This part joins a centrifuge's motor shaft to a rotor that users lift off by hand. Heights are from the motor's top face.

- Shaft: 8.012 mm across, ending at 9.5 mm, with a 3.1 mm cross hole at 6 mm.
- Rotor: 0.47 kg, with a 40° conical socket, 20 mm wide at 4.5 mm and narrowing upward to the rotor's floor at 16.5 mm. It must seat at any angle and come off without a puller.
- Hand nut on that floor: M6 x 1, threaded from 18.1 to 25.7 mm. Users tighten it with 0.5 to 2 N m. It bears on the floor between 16.8 and 26 mm across; inside that, a 13 x 2 mm rubber ring in a 1.6 mm deep recess takes about 0.45 N m of the torque.
- A fixed rubber hood leaves a 21.6 mm opening up to 3 mm.
- Motor torque is 0.13 N m. The rotor turns counter-clockwise from above, at up to 13,400 rpm.
- Leaked samples and 70% ethanol reach it.
- Yearly need: 20,000.

The rotor must run true, yet let go by hand. A 40° cone does both: its 20° flank is too steep to jam at a friction of 0.15. For each newton of press, the nut's thread takes 0.62 N mm of torque and its wide face 0.15 x 10.9 = 1.63 N mm, together 2.25 N mm. The rubber ring, 7.5 mm from the axis and with a friction of about 1, takes 450 N mm and presses with 450 / (0.62 + 7.5) = 55 N. At 0.5 N m the nut thus presses with 55 + 50 / 2.25 = 77 N, and the seat holds 77 x 0.15 x 0.008 / sin 20° = 0.27 N m, twice the motor's torque.

The cone ends 1.5 mm below the rotor's floor, so the nut clamps the rotor and not the cone. The stud's thread is right-handed, so air drag on the rotor tightens the nut. At 2 N m the nut pulls with 55 + 1,550 / 2.25 = 740 N, which gives 45 MPa in the 4.6 mm thread relief.

The 8 mm bore is pressed on the shaft. A 3 x 16 mm pin through a 2.97 mm cross hole secures it, with its ends below the seat's surface.

It is turned from 303 stainless, which cuts freely and stands the spills. Bore and seat are cut in one chucking, so they share an axis.

CAD program (OpenSCAD, mm):

```openscad
// Drive cone. z = 0 is its lower face, 0.5 mm above the motor's top face.
// CONE_Z, CROSS_PIN_Z, SEAT_Z and FLOOR_Z are heights above the bench, which lies 60.5 mm below the motor's top face.

$fn = 96;

SHAFT_D = 8;
CONE_Z = 61;
CONE_D = 20;
CONE_TAPER = 2 * tan(20);  // seats at any angle; finger-tight it carries twice the motor's torque
CONE_BORE = 10.5;
CROSS_PIN_Z = 66.5;
CROSS_FIT = 2.97;
STUD_D = 6;  // right-handed; the rotor runs counter-clockwise, so that its drag tightens the nut
STUD_PITCH = 1;
STUD_TURNS = 6;
SEAT_Z = 65;
FLOOR_Z = 77;
NUT_RECESS = [16.8, 1.6];
eps = 0.01;

// A blind hole above z = 0, tapped or reamed to d for part of its depth.
module tapped(d, drill, thread, depth) {
    rotate_extrude()
        polygon([
            [0, -eps], [d / 2, -eps], [d / 2, thread], [drill / 2, thread],
            [drill / 2, depth], [0, depth + 0.3 * drill]
        ]);
}

// From the stud's tip down: thread, relief, and a 40 degree seat that lets go.
module cone_body() {
    r = CONE_D / 2;
    stud = STUD_D / 2;
    shoulder = FLOOR_Z - 1.5;
    tip = FLOOR_Z + NUT_RECESS[1] + STUD_TURNS * STUD_PITCH;

    translate([0, 0, -CONE_Z])
        rotate_extrude()
            polygon([
                [0, tip],
                [stud - 0.7, tip], [stud, tip - 0.7],
                [stud, FLOOR_Z + 0.5], [stud - 0.7, FLOOR_Z + 0.5],
                [stud - 0.7, shoulder],
                [r - (shoulder - SEAT_Z) * CONE_TAPER / 2, shoulder],
                [r, SEAT_Z], [r, CONE_Z],
                [0, CONE_Z]
            ]);
}

difference() {
    cone_body();
    tapped(SHAFT_D, SHAFT_D - 0.2, CONE_BORE - 1, CONE_BORE - 0.4);
    translate([0, 0, CROSS_PIN_Z - CONE_Z])
        rotate([0, 90, 0])
            cylinder(h = 30, d = CROSS_FIT, center = true);
}
```
